Folding a plastic wedge takes an upright punch blade that a cam lifts 27.5 mm, 45 times a minute. This slide carries the blade. Datum: the middle of its top face at rest; x runs along the blade.
- Guide posts, 16 mm, at (40, 36) and (−40, −36) mm. Return springs, 22 mm outside, press down round them.
- The blade is 4.4 mm thick and stands on the top face, centred on the x axis with a foot 130 mm long.
- A stud cam follower, ring 26 × 12 mm, has its axis 40 mm below the datum along x, with the ring's middle at x = 0. Its 10 mm stud is 23 mm long, plain for the first 11 mm and threaded M10 × 1 from there, and points to −x. The cam is 12 mm thick too, in line with the ring.
- Folding force up to 550 N.
- The bridge above lies 71 mm over the datum. Another roller's face is at x = −68 mm.
- Dry, with light grease. 40 a year.

Cam follower and blade both lie in the middle, so the 550 N goes straight up through the middle. Two posts on a diagonal, 108 mm apart, take the cam's side push and keep the slide square.

I mill it from solid C45: a plate 130 × 110 × 25 mm. Its length supports the blade's whole foot and stays 3 mm clear of the other roller. The thickness holds bought sintered bushes, 16/22 × 25 mm, in two 22 mm bores made in one set-up so that the posts don't bind.

A rib 90 mm long, 12 mm thick and 22 mm high stands beside the blade. Two M6 threads in it, 60 mm apart, pull the blade flat against it. Fully raised, it is still 21.5 mm below the bridge.

Underneath, a lug 24 mm thick takes the follower's stud, 1 mm clear of the cam's side. Its hole is reamed 10 mm for the plain shank and tapped M10 × 1 beyond it; the program draws both as one 10 mm bore.

CAD program (build123d, mm):

```python
"""Punch slide."""

from build123d import *

def grid(us, vs):
    return [(u, v) for u in us for v in vs]


def both(size):
    return -size, size


PUNCH_T = 4.4
PUNCH_RIB, PUNCH_SCREWS = (90, 12, 22), grid([12], both(30))
DIE_POSTS = [(40, 36), (-40, -36)]
SLIDE, SLIDE_TOP, SLIDE_BUSH_D = (130, 110, 25), -175, 22
ROLLER_T = 12
ROLLER_W = -215
FOLLOWER_STUD = (10, 23)
FOLLOWER_SEAT = 24
ALONG_X, ALONG_Y = Plane.YZ, Plane.ZX  # places on them are (y, z) and (z, x)
ORIGIN = [(0, 0)]
CUT = Mode.SUBTRACT


def block(xs, ys, zs, mode=Mode.ADD):
    with Locations((min(xs), min(ys), min(zs))):
        Box(*(abs(b - a) for a, b in (xs, ys, zs)), align=Align.MIN, mode=mode)


def disc(d, z0, z1, at=ORIGIN, on=Plane.XY, mode=Mode.ADD):
    with Locations(*[on.location * Pos(u, v, (z0 + z1) / 2) for u, v in at]):
        Cylinder(d / 2, abs(z1 - z0), mode=mode)


def bore(d, z0, z1, at=ORIGIN, on=Plane.XY):
    disc(d, z0, z1, at, on, CUT)


def prism(sketch, z0, z1, on=Plane.XY, mode=Mode.ADD):
    extrude(on.offset(z0) * sketch, amount=z1 - z0, dir=on.z_dir, mode=mode)


def rounded(w, h, r, at=ORIGIN, angle=0):
    with BuildSketch() as sketch:
        with Locations(*at):
            RectangleRounded(w, h, r, rotation=angle)
    return sketch.sketch


with BuildPart() as slide:
    length, width, t = SLIDE
    lug, roller = -ROLLER_T / 2 - 1, ROLLER_W - SLIDE_TOP
    prism(rounded(length, width, 8), -t, 0)
    block((lug - FOLLOWER_SEAT, lug), both(14), (roller - 10, -t))
    bore(FOLLOWER_STUD[0], lug - FOLLOWER_SEAT, lug, [(0, roller)], ALONG_X)
    bore(SLIDE_BUSH_D, -t, 0, DIE_POSTS)
    block(both(PUNCH_RIB[0] / 2), (PUNCH_T / 2, PUNCH_T / 2 + PUNCH_RIB[1]), (0, PUNCH_RIB[2]))
    bore(6, 0, width / 2, PUNCH_SCREWS, ALONG_Y)

result = slide.part
```
